This part hinges a tilting arm frame to its carriage. Take the hinge axis as datum, with the arms lying flat. The frame's main beam is a 150 mm square tube, its corners rounded to 16 mm. Its front face is 80 mm behind the axis and its underside 65 mm above it.

On the axis sits a sealed, maintenance-free spherical plain bearing: outer ring 62 mm diameter and 22 mm wide, ball 28 mm wide, on a 40 mm pin. The pin is held in a fork with 70 mm between its plates, and the part stands midway between them. At the open side of the bearing's seat, a spacer tube 65 mm in diameter sits on the pin and keeps the bearing in. The frame turns 98 degrees upward from flat.

The worst load comes near flat, when the bearing presses toward the beam with 26 kN. The bearing must be pressed in from one side and stop in the right place. Dust and glass splinters are about. Yearly need: 240.

A flat plate from the bearing to the beam carries the 26 kN in its own plane, so I laser-cut it from 25 mm S355 and weld it on. It fits the beam's lower front corner and reaches 115 mm up the front and 120 mm along the underside. The tube's rounded corner takes 16 mm of each, so it bears on 99 mm and 104 mm. The welds then resist the turning moment that comes from the axis lying below the beam.

The eye's radius is 50 mm, which leaves 19 mm around the bearing. Over a ring of 62 x 22 mm the load is only 19 MPa. The seat is bored to 61.97 mm, an N7 fit, from one face. It stops 1.5 mm short of the other, where a 56 mm bore leaves a shoulder for the ring. That centres the 22 mm ring in the 25 mm plate. The bearing's own seals keep out dust and splinters, and it needs no grease, so the plate has no grease hole.

In the 70 mm fork, 22.5 mm stays between plate and fork on each side, which leaves room for the spacer tube. The tube is wider than the seat, so the faces round the eye must stay flat and bare. Two 8 mm holes take the welding jig's pins. They are drilled, as they are too small to laser-cut cleanly in 25 mm plate.

The model, in CadQuery:

```python
"""Pivot lug, lying flat: the hinge axis is z, x (U in the names) runs back toward the beam, and y (W) is up."""

import math
import cadquery as cq

EYE_R = 50
BEAM = 150
BEAM_U = 80
BEAM_W = 65
BEAM_BACK = BEAM_U + BEAM
LUG = 25
LUG_TIP = 180
GE40 = dict(outside=62, ball=53, wide=28, race=22, seat=61.97, shoulder=56)  # spherical plain bearing to ISO 12240-1, in an N7 seat
JIG_D = 8
LUG_JIG = [(50, 105), (115, 35)]


def polar(r, degrees, centre=(0, 0)):
    return centre[0] + r * math.cos(math.radians(degrees)), centre[1] + r * math.sin(math.radians(degrees))


def joint_seats(plate, points):
    """Seats for spherical plain bearings in a plate as thick as a lug; each ring stops on a shoulder, in the plate's middle."""
    return (
        plate.faces(">Z").workplane(origin=(0, 0, LUG))
        .pushPoints(points)
        .cboreHole(GE40["shoulder"], GE40["seat"], (LUG + GE40["race"]) / 2)
    )


part = (
    cq.Workplane("XY")
    .polyline([
        (BEAM_U, BEAM_W),
        (BEAM_U, LUG_TIP),
        (BEAM_U - 10, LUG_TIP),
        polar(EYE_R, 132),
        polar(EYE_R, -68),
        (BEAM_BACK - 30, BEAM_W - 12),
        (BEAM_BACK - 30, BEAM_W),
    ])
    .close()
    .extrude(LUG)
    .union(cq.Workplane("XY").circle(EYE_R).extrude(LUG))
    .faces(">Z").workplane(origin=(0, 0, LUG))
    .pushPoints(LUG_JIG)
    .hole(JIG_D)
)

result = joint_seats(part, [(0, 0)])
```
